We need a spacer that holds one electronics deck above another in a wheeled robot. Four stand in each robot, 600 a year.

Take the lower deck's top face as zero. The upper deck's underside is at 92 mm. Both decks are 2 mm sheet with 6.6 mm holes. Directly under the lower deck stands another pillar, hexagonal, 13 across flats, with an M6 thread 14 deep that opens at the deck's underside. An M6 x 12 screw comes down through the upper deck into your part.

Each pillar carries about 30 N down and up to 25 N sideways at its top, when somebody pushes the robot. It is dry indoors. The fitter has one hand free and an ordinary spanner.

The pillar has to clamp the lower deck and carry the upper one, with one tool. I make it from 13 mm hexagon bar, so the spanner that fits the pillar below fits this one and no flats need milling. Free-cutting steel suits the turning and tapping.

The body is 92 long. Its lower end is turned to an M6 stud 11 long. The first 2 mm are a relief 4.6 across, which lies in the deck's thickness, and the remaining 9 mm engage the pillar below. One joint thus holds both pillars and the deck, without a loose stud.

The upper end is tapped M6, 14 deep, in a hole drilled to 17. The screw reaches 10 mm in, so it can't bottom.

At the lower end, 25 N x 92 mm = 2.3 N m would put 240 MPa in the bare relief; clamped at 3 kN, the hexagon's face carries it. The zinc plating is enough indoors.

CAD program (build123d, mm):

```python
"""Upper pillar."""

from build123d import *

HEM_Z = 375
BASE_WALL = 4
DECK_T = 2
MID_Z = 275
TOP_Z = HEM_Z - BASE_WALL - DECK_T
MID_TOP = MID_Z + DECK_T
PILLAR_AF = 13
PILLAR_TAP = 14
PILLAR_STUD = 11


def bore(places, diameter, reach=12):
    """Holes in the open part, reaching so far to both sides of each place."""
    with Locations(*places):
        Cylinder(diameter / 2, 2 * reach, mode=Mode.SUBTRACT)


with BuildPart() as pillar:
    with BuildSketch():
        RegularPolygon(PILLAR_AF / 2, 6, major_radius=False)
    extrude(amount=TOP_Z - MID_TOP)
    with BuildSketch(Plane.XZ):  # M6 stud with its relief
        Polygon((0, 0), (0, -PILLAR_STUD), (2.3, -PILLAR_STUD), (3, 0.7 - PILLAR_STUD), (3, -2), (2.3, -2), (2.3, 0), align=None)
    revolve(axis=Axis.Z)
    bore([Pos(0, 0, TOP_Z - MID_TOP)], 6, PILLAR_TAP)
    bore([Pos(0, 0, TOP_Z - MID_TOP)], 5, PILLAR_TAP + 3)

result = pillar.part
```
